Locating pins on the face of a robot tool changer guide each tool into place and stop it twisting. All depths and heights are from the coupling face.

- Seat in the aluminium body: 6.8 mm counterbore 1 deep, then 5 H7 to 6.5 deep, then 4.5 H7 to 13.2 deep. A 2.5 mm hole runs on to the rear for driving a worn pin out.
- Beside the 5 mm bore the body's wall is only 0.9 mm thick down to 6 mm deep, and must not be strained.
- The tool's bush will be bored to suit the pin's base. The pin must catch it 1 mm off centre.
- Load: 1,238 N sideways, 1 mm above the face, along the thin wall and not into it.
- A tool change every five minutes over two shifts, in dust and oil mist.
- Three per changer, 4,500 a year.

The thin wall decides how the pin is held. Its 4.99 mm shank only slips into the upper bore and locates there. The grip comes from a 4.52 mm tail, pressed into the 4.5 mm bore where the metal is solid.

A 6.4 mm collar rests in the counterbore and stands 2 mm above the face as a straight seat for the bush. From there the pin tapers at about 17° per side to a 1.5 mm tip radius, 9 mm above the face. The tip is slim enough to enter a bush well over 1 mm off centre.

Once the shank bears on the mouth of its bore, the side load acts 2 mm above that point: 1,238 × 2 / 12.2 = 203 MPa of bending. Until then the tail bends alone, from 6.5 mm deep. In the loosest H7 bore the shank has 0.011 mm of play a side, which about 630 N takes up: 630 × 7.5 / 9.07 = 521 MPa at the tail. That is the higher stress, but well under the 1,300 MPa or so at which the hardened steel yields. Wear matters more, so the pin is stainless 420 at 52 HRC, turned, then ground on tail, shank, collar and taper.

CAD program (CadQuery, mm):

```python
"""Taper pin."""

from math import acos, atan2, cos, hypot, sin
import cadquery as cq

LEAD_IN = 0.3
PIN_D = 6.4
PIN_H = 9
PIN_COLLAR_H = 2
PIN_TIP_R = 1.5
PIN_SINK_DEPTH = 1
PIN_SHANK_D = 4.99  # locates without straining the body's thin wall
PIN_SHANK_Z = -5
PIN_TAIL_D = 4.52  # press fit, in the solid metal deeper than the thin wall
PIN_TAIL_Z = -12.5


def pin_tangent():
    """Where the pin's cone runs into its round tip: (radius, z)."""
    run, drop = PIN_D / 2, PIN_COLLAR_H - PIN_H + PIN_TIP_R
    angle = atan2(drop, run) + acos(PIN_TIP_R / hypot(run, drop))
    return (PIN_TIP_R * cos(angle), PIN_H - PIN_TIP_R + PIN_TIP_R * sin(angle))


def pin_shank():
    """From the tail's lead-in up to the collar: (radius, z)."""
    shank, tail = PIN_SHANK_D / 2, PIN_TAIL_D / 2
    return [(tail - LEAD_IN, PIN_TAIL_Z), (tail, PIN_TAIL_Z + 1), (tail, PIN_SHANK_Z - shank + tail), (shank, PIN_SHANK_Z), (shank, -PIN_SINK_DEPTH)]


pin = (
    cq.Workplane("XZ")
    .polyline([(0, PIN_TAIL_Z), *pin_shank(), (PIN_D / 2, -PIN_SINK_DEPTH), (PIN_D / 2, PIN_COLLAR_H)])
    .lineTo(*pin_tangent())
    .tangentArcPoint((0, PIN_H), relative=False)
    .close()
    .revolve(360, (0, 0), (0, 1))
)

result = pin
```
